- Closes the back of a parcel drop box that stands outdoors against a house wall.
- Datum: centreline, front face, ground.
- It lies on the side walls' rear flanges, whose rear faces are at y = 376.2. The flanges run from x = ±188.5 to ±203.5.
- The walls' top and bottom flanges also reach in to x = ±188.5; their outer faces are at z = 1,029.2 and z = 0.
- The floor's rear edge is folded down to z = 1.5, with its rear face at y = 374.9.
- Fixing points in those flanges: Ø7 holes at x = ±195.5, z = 65, 365, 665 and 965.
- The roof's underside is at z = 1,029.2; its rear rim hangs outside the panel, with its inner face at y = 377.7.
- Two rubber buffers on a swinging baffle can strike the panel at x = ±150, z = 453, with up to an estimated 1.5 J between them.
- Nothing on the outside may be undone by a thief.
- 3,000 a year, with no press tools of panel size.

A thief must find nothing to undo, so the panel has no hole at all. M4 studs welded to its inner face pass through the flanges and are nutted from inside. The two at z = 965 can be reached through the open parcel flap, so they get shear nuts.

It is 0.76 mm stainless 430, laser cut, folded on a press brake and powder coated with the studs masked. The outer face lies at y = 377, which leaves 0.7 mm to the roof's rim.

The long edges are held by the side walls' flanges and stay flat. Top and bottom have no such support, so both turn forward 10 mm. These returns are 370 long and end 3.5 mm short of the walls' own top and bottom flanges. Beside them the sheet stops 1.5 mm lower at the top and higher at the bottom, so the corners need no welding. The buffers strike plain sheet; any dent there is to be tested.

The model, in FreeCAD:

```python
"""Rear panel. It has no hole: its studs are nutted from inside."""

import FreeCAD as App
import Part
from FreeCAD import Vector

WIDTH, DEPTH, HEIGHT = 410, 380, 1030
T = 0.76  # panel sheet and its inside bend radius
BEND = 2 * T  # outside bend radius
EAVE = 1.5
RETURN = 10  # turned-in edges
OPENING = 370
WALL, JAMB = WIDTH / 2 - EAVE, OPENING / 2
BACK = DEPTH - 2 * EAVE - T  # inner face of the rear panel


def rounded_box(depth, height, z, radius):
    """Box between the jambs, its top and bottom rear edges rounded."""
    front = BACK + T - RETURN
    box = Part.makeBox(2 * JAMB, depth, height, Vector(-JAMB, front, z))
    edges = [
        e
        for e in box.Edges
        if e.BoundBox.XLength > JAMB and e.BoundBox.YMin > front + depth / 2
    ]
    return box.makeFillet(radius, edges)


# Space between the turned-in edges
inside = rounded_box(RETURN - T, HEIGHT - 3 * T, T, T)

# Sheet with its top and bottom edges turned in
folded = rounded_box(RETURN, HEIGHT - T, 0, BEND).cut(inside)

# Flat sheet, wider than the turned-in edges
sheet = Part.makeBox(
    2 * (WALL - BEND), T, HEIGHT - T - 2 * BEND, Vector(BEND - WALL, BACK, BEND)
)

result = folded.fuse(sheet).removeSplitter()
Part.show(result)
```
